Design the floor of a welded box boom, 390 mm deep, that carries a hanging robot arm. The datum is the carriage's centre, x toward the arm.

- Carriage: M20 tie rods at (±355, ±120), (±280, ±235), (±190, ±330).
- Arm mount: a separate block, 450 mm square with 70 mm corners, let in and welded at x 2,258. The arm weighs 550 kg and puts up to 6 kN m into it.
- Side walls: outer faces at y ±438 from x −1,290 to 1,897, tapering to ±175 near x 2,559.
- Drum trays: welded to the long edges at y ±465.
- Track drive: 200 mm flange at x −232.5, passes through.
- Cables: a 230 mm wide row enters around (−940, 20); a bundle leaves around (950, 320).
- M8 threads: balancer at (1,410 ± 50, 250 ± 50); clamps at (1,300, 350), (1,850, 350), (2,380, 270); earth at (−924, 300).

Ten a year.

Carriage, walls, arm and drum trays meet at this piece, so it is one plate that sets their positions: S235, 20 mm thick, laser cut, 3,892 mm long and 930 wide. The M8 threads go right through and grip their screws and studs over 13 to 16 mm, so no nuts are needed inside the closed box. They are drilled and tapped after welding, when the plate has stopped moving.

The outline follows the side walls and stands 27 mm outside them along the straight part, which leaves a ledge for the weld and meets the trays. Toward the tip it tapers with the walls. Beside the arm mount's opening the land is still 74 mm at its narrowest.

The tie rods get 22 mm holes. The drive's opening is 270 × 230 mm and clears its flange by 15 mm at the sides. The cables enter through 280 × 280 mm and leave through 260 × 160 mm. All openings have corner radii of 40 mm or more, so that no sharp corner starts a crack.

The part in CadQuery (millimetres):

```python
"""Boom bottom."""

import cadquery as cq

CLEAR = {3: 3.4, 4: 4.5, 5: 5.5, 6: 6.6, 8: 9, 10: 11, 12: 13.5, 16: 17.5, 20: 22, 24: 26}


def corners(a, b, x=0, y=0):
    return [(x + i * a, y + j * b) for i, j in ((1, 1), (-1, 1), (-1, -1), (1, -1))]


def mirrored(half):
    """An outline that is symmetric about its x axis, from its upper half."""
    return [*half, *((x, -y) for x, y in reversed(half))]


RAIL_X = 275
TRACK_PINION_MODULE, TRACK_PINION_TEETH = 5, 19
PINION_X = -RAIL_X + TRACK_PINION_MODULE * (TRACK_PINION_TEETH / 2 - 1)
TIE_BOLTS = corners(355, 120) + corners(280, 235) + corners(190, 330)
BOOM_BOTTOM_T = 20
BOOM_PLAN = [(-1305, 450), (1900, 450), (2492, 262), (2572, 180)]
BOOM_MARGIN = 15
CABLE_SLOT, BOOM_CLAMPS = (950, 320), [(1300, 350), (1850, 350), (2380, 270)]
ARM_X = 2258
REEL_AT, REEL_SCREWS = (1410, 250), corners(50, 50)
CHAIN_X = -940
CHAIN_CABLES = {"arm": (100, 26), "data": (72, 6), "track": (52, 15), "resolver": (32, 7), "earth": (16, 8), "bus": (0, 7), "air": (-16, 10), "gas": (-32, 8),
                "mains": (-52, 17), "work": (-78, 21), "second work": (-106, 21)}  # x, diameter
BOOM_EARTH_SEAT = (CHAIN_X + CHAIN_CABLES["earth"][0], 300)
BASE_FOOT = 440
BASE_FOOT_R = 70
ARM_MOUNT = (BASE_FOOT + 10, BASE_FOOT + 10, BASE_FOOT_R)


def window(size, at):
    """A block (length, width, corner radius) as thick as the plate, centred at a point."""
    length, width, radius = size
    return (
        cq.Workplane("XY")
        .center(*at)
        .rect(length, width)
        .extrude(BOOM_BOTTOM_T)
        .edges("|Z")
        .fillet(radius)
    )


reel_screws = [(REEL_AT[0] + x, REEL_AT[1] + y) for x, y in REEL_SCREWS]

result = (
    cq.Workplane("XY")
    .polyline(mirrored([(x + BOOM_MARGIN * (x > 2000), y + BOOM_MARGIN) for x, y in BOOM_PLAN]))
    .close()
    .extrude(BOOM_BOTTOM_T)
    .edges("|Z")
    .fillet(30)
    .cut(window(ARM_MOUNT, (ARM_X, 0)))
    .cut(window((270, 230, 60), (PINION_X + 20, 0)))  # track drive
    .cut(window((280, 280, 40), (CHAIN_X, 20)))  # cables from the chain
    .cut(window((260, 160, 50), CABLE_SLOT))
)
result = result.pushPoints(TIE_BOLTS).circle(CLEAR[20] / 2).cutThruAll()

# M8 threads: reel screws, cable clamps, earth stud
result = result.pushPoints([*reel_screws, *BOOM_CLAMPS, BOOM_EARTH_SEAT]).circle(8 / 2).cutThruAll()
```
